A 2.2 kW motor stands upright in a machine cabinet, with its feet bolted to this part. Sizes in mm from the left end, at mid-height on the front face.
- Motor: IEC 100L, 24 kg. M10 bolts on 160 across x 140 high, centred at x = 154. Each foot is 176 high. The shaft's axis is 100 in front.
- The motor must shift 14 each way along x to fit and tighten the belts.
- They pull it to the left with up to 1.6 kN, 160 above mid-height: twice 32 N m / 0.04 m at pull-out torque.
- A lug for the tensioning bolt, 40 high, is carried on the front at x = 33 to 39.
- The left end meets a post 30 deep, the right a cabinet wall at x = 294.5.
- Free room: 45 behind the front face, 130 above mid-height.
- Dusty site; make 800 a year.

The belts pull 100 mm in front of the plate, so they try to twist the motor out of line. Flat 3 mm plate would be too soft for that. I fold a 25 mm flange along the top and bottom edges. At the window in the middle, this raises the second moment of area from 270 to about 20,000 mm⁴.

The flanges point backward, where there is 45 mm of room, and leave the front clear for the feet to slide. The height is 200 mm: after the bends' 6 mm outer radius the face is flat to 94 mm from the middle, and the feet need 88.

Four slots, 11 mm wide and 28 mm between end centres, give the M10 bolts their 14 mm each way. The window between them is 150 x 80 mm. The window begins at x = 79, so the tensioning lug has solid plate behind it.

The plate is S235, cut by laser and folded, then welded at both ends.

The part in CadQuery (millimetres):

```python
"""Motor plate."""

import cadquery as cq

FRAME_T = 1.5
CAB_L = 790
TIE_X = 79
TIE_W = 40
PULLEY_Z = 645
MOTOR_X = 253
MOTOR_Z = PULLEY_Z
MOTOR_FEET = (160, 140)
MOTOR_FIRST_HOLE = 63
MOTOR_PLATE_Z = MOTOR_Z - MOTOR_FIRST_HOLE - MOTOR_FEET[1] / 2
MOTOR_PLATE_X, MOTOR_PLATE_H, MOTOR_PLATE_T, TAKE_UP = (TIE_X + TIE_W / 2, CAB_L / 2 - FRAME_T), 200, 3, 14
MOTOR_BOLTS = [(MOTOR_X + i * MOTOR_FEET[0] / 2, MOTOR_PLATE_Z + k * MOTOR_FEET[1] / 2) for k in (-1, 1) for i in (-1, 1)]

FLANGE = 25

length = MOTOR_PLATE_X[1] - MOTOR_PLATE_X[0]

# Folded channel: inside radii are the sheet thickness
inside = (
    cq.Workplane("XY", origin=(0, MOTOR_PLATE_T, 0))
    .box(length, FLANGE - MOTOR_PLATE_T, MOTOR_PLATE_H - 2 * MOTOR_PLATE_T, centered=(False, False, True))
    .edges("|X and <Y")
    .fillet(MOTOR_PLATE_T)
)
channel = (
    cq.Workplane("XY")
    .box(length, FLANGE, MOTOR_PLATE_H, centered=(False, False, True))
    .edges("|X and <Y")
    .fillet(2 * MOTOR_PLATE_T)
    .cut(inside)
)

# Take-up slots for the motor bolts, and the opening between them
slots = (
    cq.Workplane("XZ")
    .pushPoints([(x - MOTOR_PLATE_X[0], z - MOTOR_PLATE_Z) for x, z in MOTOR_BOLTS])
    .slot2D(2 * TAKE_UP + 11, 11)
    .extrude(-MOTOR_PLATE_T)
)
opening = (
    cq.Workplane("XZ")
    .center(MOTOR_X - MOTOR_PLATE_X[0], 0)
    .rect(150, 80)
    .extrude(-MOTOR_PLATE_T)
    .edges("|Y")
    .fillet(20)
)

result = channel.cut(slots).cut(opening)
```
